A motor's three short leads and an earth lead end in two plugs, and heavy travelling cables latch onto them from below. Hold the plugs so that the leads never feel the cables' pull, up to 50 N downward on each.

Use y from the motor's axis, z from its mounting flange, x from the plugs' middle. The bracket hangs on an upright face at y = 50 with two M4 threads at x ±15, z = -12.5. The plugs stand upright at y = 68 and 86. Each body is 20 × 16, with a latch that stands 1 mm out on one side. Each has a flange, 38 × 16, whose underside must sit at z = -48, with M3 screws at x ±15. The plugs are put in from above.

It rides on a carriage that accelerates at 3 m/s². Dry and dusty. 300 a year.

An upright leg to screw on and a level shelf for the flanges make an angle, so one bend in 2 mm DC01 does it, laser cut and blackened.

The shelf's top is at z = -48 and it runs out to y = 99, 46 mm wide. One window, 22.6 × 34.6, takes both bodies side by side. It leaves at least 0.3 mm around them and their latches, so they drop in from above and their flanges rest on the sheet. The M3 threads are tapped in it.

The weakest place is beside the window, where two strips of 11.7 mm remain. With both cables pulling 50 N, the moment there is 50 × 8.3 + 50 × 26.3 = 1,730 N mm. Over 15.6 mm³ that gives about 110 MPa, below the yield of this steel.

The upright leg ends at z = -5, below the motor's flange. The free corners are rounded to 3 mm.

The part in build123d (millimetres):

```python
"""Plug bracket."""

import math
from build123d import *

GEARBOX_W = 100
ADAPTER_H = 25
PLUG_W = 20
PLUG_T = 16
PLUG_X, PLUG_Y, PLUG_Z = -8, (68, 86), -35  # power and encoder
EAR_Z = -13
PLUG_CATCH = 1
SHELF_W, SHELF_T, SHELF_Y, SHELF_TOP, SHELF_R, SHELF_PLAY = 46, 2, 99, -5, 3, 0.3
SHELF_HOLES = (-15, 15)
CLEAR = {3: 3.4, 4: 4.5, 5: 5.5, 6: 6.6, 8: 9}


def at_height(points, z):
    return Locations(*[(x, y, z) for x, y in points])


def beside(x, y, z):
    """A place on an upright face, with its z pointing outward along y."""
    return Pos(x, y, z) * Rot(-90 if y > 0 else 90, 0, 0)


def rounded_outline(corners):
    with BuildSketch() as outline:
        Polygon(*[(x, y) for x, y, _ in corners], align=None)
        for radius in {r for _, _, r in corners if r}:
            fillet([v for v in outline.vertices() if any(r == radius and math.dist((v.X, v.Y), (x, y)) < 1e-3 for x, y, r in corners)], radius)
    return outline.sketch


def angle_section(y, z, leg_y, leg_z, t, r):
    """A sheet with one square bend, in the YZ plane: the outer corner, and where each leg ends."""
    inner_y, inner_z = y + math.copysign(t, leg_y - y), z + math.copysign(t, leg_z - z)
    return Plane.YZ * rounded_outline([(y, z, r + t), (leg_y, z, 0), (leg_y, inner_z, 0), (inner_y, inner_z, r), (inner_y, leg_z, 0), (y, leg_z, 0)])


SHELF_Z = PLUG_Z + EAR_Z
SHELF_WINDOW = (PLUG_W + 2 * (PLUG_CATCH + SHELF_PLAY), PLUG_Y[1] - PLUG_Y[0] + PLUG_T + 2 * SHELF_PLAY)
PLUG_SCREWS = [(x, y) for y in PLUG_Y for x in SHELF_HOLES]
SHELF_SCREWS = [beside(PLUG_X + x, GEARBOX_W / 2, -ADAPTER_H / 2) for x in SHELF_HOLES]

section = angle_section(GEARBOX_W / 2, SHELF_Z - SHELF_T, SHELF_Y, SHELF_TOP, SHELF_T, SHELF_T)
with BuildPart() as bracket:
    extrude(section, SHELF_W / 2, both=True)
    fillet(bracket.edges().filter_by(Axis.Z).group_by(Axis.Y)[-1] + bracket.edges().filter_by(Axis.Y).group_by(Axis.Z)[-1], SHELF_R)
    with Locations((0, sum(PLUG_Y) / 2, SHELF_Z)):
        Box(*SHELF_WINDOW, 3 * SHELF_T, mode=Mode.SUBTRACT)
    with at_height(PLUG_SCREWS, SHELF_Z):
        Hole(1.5, SHELF_T)
    with Locations(*[Pos(-PLUG_X, 0, 0) * place for place in SHELF_SCREWS]):
        Hole(CLEAR[4] / 2, SHELF_T)

result = bracket.part
```
